- Two of these stand in a robot's hand, each holding a small gear shaft. One also serves as the hand's pivot.
- Datum: the shaft's crossing with the drive line; heights run outward.
- Shaft: two bearings, 17 × 35 × 10, starting at 46 and 83. Between them is a collar Ø22.
- Hand, aluminium: bore Ø63 up to a floor at 86, with M6 threads on Ø76, four of them. At the pivot the bore starts at 72.
- Wrist, at the pivot only: a bearing of bore 60 from 58 to 68, free to slide on this part, and a 60 × 72 × 7 lip seal from 50.5 to 57.5.
- A gear's teeth turn above 101; screw heads included, stay below them. Its hub comes down inside: Ø34 from 95, Ø24 from 93.
- Mitre force 0.95 kN at peak. Hand speed 16 rpm; grease.
- 120 a year.

The pivot place decides the outside, and the other place simply uses the same piece. Both are turned from C45. The outside is induction-hardened for the seal's lip, then ground in one setting with the lower seat. The upper seat opens to the other end, so it is ground after the sleeve is turned round and trued on its journal.

The sliding journal is Ø59.98 and the pilot in the hand Ø62.98. The step between them lies at 68.5, only 0.5 mm above the wrist bearing's ring. If warm aluminium lets go of that bearing, the step keeps it in place.

The journal's end goes in through the lip seal, so it has a 30° lead-in from Ø56, with both edges rounded to 1 mm. A plain 0.5 mm chamfer would come down only to Ø59, 3 mm more than a 60 mm seal calls for, and could cut the lip. The lead-in ends at 49.7, 0.8 mm short of the seal.

Inside, two Ø34.98 seats take the shaft bearings, with a Ø30 bore between them that clears the Ø22 collar. The upper seat starts at 82.8, so its bearing rests on the shaft's collar and not on the sleeve. Two fixed distances would otherwise fight each other through the balls.

A Ø88 flange, 7 mm thick, ends at 93. M6 heads then reach 99, which leaves 2 mm below the gear.

The model, in FreeCAD:

```python
"""Cross sleeve."""

import math
import FreeCAD as App
import Part
from FreeCAD import Vector

BREAK = 0.5
G6 = 0.02
CLEAR = {3: 3.4, 4: 4.5, 5: 5.5, 6: 6.6, 8: 9, 10: 11, 12: 13.5, 16: 17.5, 20: 22}


def polar(radius, angle):
    return radius * math.cos(math.radians(angle)), radius * math.sin(math.radians(angle))


def circle_of(diameter, count, first=0):
    """The spots of a bolt circle."""
    return [polar(diameter / 2, first + 360 * k / count) for k in range(count)]


BEARINGS = {"6003": (17, 35, 10), "61812": (60, 78, 10)}
SEATS = {number: (outside - 0.02, wide) for number, (_, outside, wide) in BEARINGS.items()}  # N7
MITRE_BACK = 46
NECK_SIDES = (-62, 68)
CASE_FLOOR = 86
SLEEVE_SPOTS = circle_of(76, 4, 45)
SLEEVE_D = BEARINGS["61812"][0]
SLEEVE_PILOT, SLEEVE_SHOULDER = 63, NECK_SIDES[1] + 0.5  # the pilot sits in the hand; its end stands just clear of the 61812's inner ring, and keeps that bearing in its seat when warm
CROSS_BEARINGS = (MITRE_BACK, 83)  # where each begins; the upper one's seat is a little deeper, so that the shaft's collar alone sets them apart
# steps outside and inside as (diameter, from z, to z), rising
OUTSIDE = [(SLEEVE_D - G6, MITRE_BACK, SLEEVE_SHOULDER), (SLEEVE_PILOT - G6, SLEEVE_SHOULDER, CASE_FLOOR), (88, CASE_FLOOR, 93)]
INSIDE = [(SEATS["6003"][0], MITRE_BACK, MITRE_BACK + 10), (30, MITRE_BACK + 10, CROSS_BEARINGS[1] - 0.2), (SEATS["6003"][0], CROSS_BEARINGS[1] - 0.2, 93)]
LEAD_D, LEAD_SLOPE, LEAD_EDGE = 56, 30, 1  # the journal's lead-in, which opens the seal's lip: diameter at the end, degrees, radius of its two edges


def spun(points):
    """A section (radius, z) revolved about z."""
    corners = [Vector(r, 0, z) for r, z in points]
    face = Part.Face(Part.makePolygon(corners + corners[:1]))
    return face.revolve(Vector(0, 0, 0), Vector(0, 0, 1), 360)


def section(outside, inside):
    """The half section of a turned piece, with its outer corners chamfered: up the outside, down the inside."""
    corners = [(d / 2, z) for d, *ends in outside for z in ends]
    corners += [(d / 2, z) for d, *ends in reversed(inside) for z in reversed(ends)]
    points = []
    for before, (r, z), after in zip(corners[-1:] + corners, corners, corners[1:] + corners[:1]):
        legs = [(p[0] - r, p[1] - z) for p in (before, after)]
        if legs[0][0] * legs[1][1] < legs[0][1] * legs[1][0]:
            size = min(BREAK, *(math.hypot(*leg) / 3 for leg in legs))
            points += [(r + size * a / math.hypot(a, b), z + size * b / math.hypot(a, b)) for a, b in legs]
        else:
            points.append((r, z))
    return points


part = spun(section(OUTSIDE, INSIDE))

rim = SLEEVE_D / 2 + 1  # just outside the journal
part = part.cut(spun([(LEAD_D / 2, MITRE_BACK), (rim, MITRE_BACK), (rim, MITRE_BACK + (rim - LEAD_D / 2) / math.tan(math.radians(LEAD_SLOPE)))]))
edges = [e for e in part.Edges
         if isinstance(e.Curve, Part.Circle) and e.Curve.Radius > LEAD_D / 2 - 1 and e.Vertexes[0].Z < MITRE_BACK + 4]
part = part.makeFillet(LEAD_EDGE, edges)

holes = [Part.makeCylinder(CLEAR[6] / 2, 93 - CASE_FLOOR + 2, Vector(x, y, CASE_FLOOR - 1)) for x, y in SLEEVE_SPOTS]
result = part.cut(holes)
Part.show(result)
```
